- Guides a carbon brush toward a motor's commutator and carries its current to a circuit board.
- Datum: the shaft's axis for x; the end cap's flat floor as z 0, with the board on its far side at +z.
- Brush: 3 wide, 4 deep, against the floor; from x 6.5 to 13.5 when new. It wears by 2.5 mm.
- Commutator: radius 6.5.
- A 0.4 mm spring wire presses the brush's back, and a 0.5 mm copper braid leaves its side at x 12.8. Both lie at z −2.1 and travel with the brush.
- Floor: 2 mm thick, with 1.35 mm holes at x 9.3, y ±1.75.
- Board: z 4.3 to 5.9, 1.8 mm holes in line.
- Current: 0.35 A rms, 1.9 A at a cold start.
- 1,000,000 a year.

The cap's floor already forms one wall, so the cage needs only three: a channel of 0.3 mm brass, stamped and folded. Brass conducts, solders and takes a weld from the braid.

The inside is 3.2 × 4.2 mm, 0.2 mm more than the brush each way. The channel runs from x 7.2, which is 0.7 mm clear of the commutator, to x 14.1, past the end of a new brush.

Both sides have a 0.9 mm slot, open at the outer end, for the spring and the braid. It runs in to x 9.6. After 2.5 mm of wear the braid's edge is at x 10.05, so it still moves freely.

Two tails, 1.4 mm wide, bite into the 1.35 mm holes and hold the cage. At 6.8 mm long they stand 0.9 mm out of the board for soldering, so no wire is needed.

The model, in OpenSCAD:

```openscad
// Brush cage. A channel that the cap's floor closes. Its tails are pressed through the floor and reach the board; the spring and the shunt pass through its slots.

$fn = 96;
eps = 0.01;

COMMUTATOR_D = 13;
BRUSH_L = 7;
BRUSH_W = 3;
BRUSH_H = 4;
BRUSH_PLAY = 0.2;
CAGE_T = 0.3;
CAGE_BEND = 0.3;
CAGE_FROM = 7.2;
CAGE_TO = 14.1;
CAGE_SLOT_W = 0.9;
CAGE_SLOT_FROM = 9.6;
TAIL_X = 9.3;
TAIL_W = 1.4;
TAIL_L = 6.8;
TAIL_TIP = 0.4;
POST_AT = [11, -6];
SPRING_WIRE = 0.4;
SPRING_R = 2;
SPRING_TURNS = 4;
SPRING_PITCH = 0.45;
SPRING_KNEE_Y = -2.3;
BRUSH_BACK = COMMUTATOR_D / 2 + BRUSH_L;
CAGE_W = BRUSH_W + BRUSH_PLAY;
CAGE_H = BRUSH_H + BRUSH_PLAY;
SPRING_KNEE = [BRUSH_BACK + SPRING_WIRE / 2, SPRING_KNEE_Y] - POST_AT;
SPRING_HEADING = atan2(SPRING_KNEE.y, SPRING_KNEE.x) - asin(SPRING_R / norm(SPRING_KNEE));
SPRING_KNEE_ANGLE = 90 - SPRING_HEADING;
SPRING_WRAP = 360 * SPRING_TURNS + SPRING_KNEE_ANGLE;
SPRING_RISE = SPRING_PITCH * SPRING_WRAP / 360;
CAGE_SLOT_Z = -round(10 * (SPRING_WIRE / 2 + SPRING_RISE)) / 10;

wide = CAGE_W + 2 * CAGE_T;
deep = CAGE_H + CAGE_T;
left = TAIL_X - TAIL_W / 2;
right = TAIL_X + TAIL_W / 2;

// Rounded rectangle, centred on x, standing on y = 0
module rounded_rectangle(w, h, r) {
    translate([-w / 2 + r, r])
        offset(r = r)
            square([w - 2 * r, h - 2 * r]);
}

module channel_profile() {
    difference() {
        translate([0, -deep])
            rounded_rectangle(wide, 4 * TAIL_L, CAGE_BEND + CAGE_T);
        translate([0, -CAGE_H])
            rounded_rectangle(CAGE_W, 4 * TAIL_L, CAGE_BEND);
    }
}

module side_profile() {
    difference() {
        polygon([
            [CAGE_FROM, -deep], [CAGE_TO, -deep], [CAGE_TO, 0], [right, 0],
            [right, TAIL_L - 2 * TAIL_TIP], [right - TAIL_TIP, TAIL_L],
            [left + TAIL_TIP, TAIL_L], [left, TAIL_L - 2 * TAIL_TIP],
            [left, 0], [CAGE_FROM, 0]
        ]);
        // Slot, open at the back
        hull()
            for (x = [CAGE_SLOT_FROM + CAGE_SLOT_W / 2, CAGE_TO + CAGE_SLOT_W])
                translate([x, CAGE_SLOT_Z])
                    circle(d = CAGE_SLOT_W);
    }
}

intersection() {
    translate([CAGE_FROM - eps, 0, 0])
        rotate([90, 0, 90])
            linear_extrude(height = CAGE_TO - CAGE_FROM + 2 * eps)
                channel_profile();
    rotate([90, 0, 0])
        linear_extrude(height = 2 * wide, center = true)
            side_profile();
}
```
